- One of six parallel blades in a hand tomato slicer; 9,000 a year.
- Held at each end by a 6 mm pin in a slit 0.4 wide. The slit's floor is 7 beyond the pin, its mouth 9 before it.
- Pins: 219.6 between centres with the blade just taut, then drawn apart by the frame, which leaves the blade 0.2 of stretch. At least 160 N is needed to keep it from twisting.
- The holding blocks reach 7 behind the pin line. In front, the pusher's posts stop 8.1 short of it.
- Fruit comes at 35° to the edge, with about 12 N a blade.
- Pusher plates pass 3.3 away from its flat sides.
- Tomato acid, daily washing.
- The works cannot harden steel.

Full-hard 301 stainless strip is springy and resists juice as bought, so nothing has to be hardened. It is 0.3 mm thick, which goes easily into a 0.4 mm slit, and 13 mm wide: 7 mm behind the pin line, flush with the blocks, and 6 mm in front, 2.1 mm clear of the posts.

The holes are 6.1 mm, 219.5 mm apart within 0.09 mm. The pins bear on their outer sides, which makes up the 219.6. Tails of 7 mm reach the slit floors, so a blade pushed home lines up for its pin.

A stretch of 0.2 mm gives 190,000 x 3.77 x 0.2 / 219.5 = 650 N, four times the need. The stress is 172 MPa, and about 335 beside a hole, against a yield near 965.

Pieces are pierced and sheared from strip of the final width. The edge is then ground at 10° from each face and stays clear of the holes.

The model, in FreeCAD:

```python
"""Blade. Origin between its holes; the edge is on -y, bevelled from both faces."""

from math import radians, tan

import FreeCAD as App
import Part
from FreeCAD import Vector

SEAT_X = 131
BLADE_W, BLADE_T, BLADE_BEVEL, BLADE_TAIL, BLADE_HOLE_D = 13, 0.3, 10, 7, 6.1  # bevel a side
BLOCK_W = 14
PIN_D = 6
PIN_X = 21
TENSION_DRAW = 0.4
BLADE_BACK, BLADE_EDGE = BLOCK_W / 2, BLOCK_W / 2 - BLADE_W
HOLE_SPAN = 2 * (SEAT_X - PIN_X) - TENSION_DRAW - (BLADE_HOLE_D - PIN_D)
BLADE_L = HOLE_SPAN + 2 * BLADE_TAIL

heel = BLADE_EDGE + BLADE_T / 2 / tan(radians(BLADE_BEVEL))
profile = [
    Vector(-BLADE_L / 2, y, z)
    for y, z in [
        (BLADE_EDGE, 0),
        (heel, -BLADE_T / 2),
        (BLADE_BACK, -BLADE_T / 2),
        (BLADE_BACK, BLADE_T / 2),
        (heel, BLADE_T / 2),
    ]
]
blade = Part.Face(Part.makePolygon(profile + profile[:1])).extrude(Vector(BLADE_L, 0, 0))
holes = [
    Part.makeCylinder(BLADE_HOLE_D / 2, 2 * BLADE_T, Vector(x, 0, -BLADE_T))
    for x in (-HOLE_SPAN / 2, HOLE_SPAN / 2)
]

result = blade.cut(holes)
Part.show(result)
```
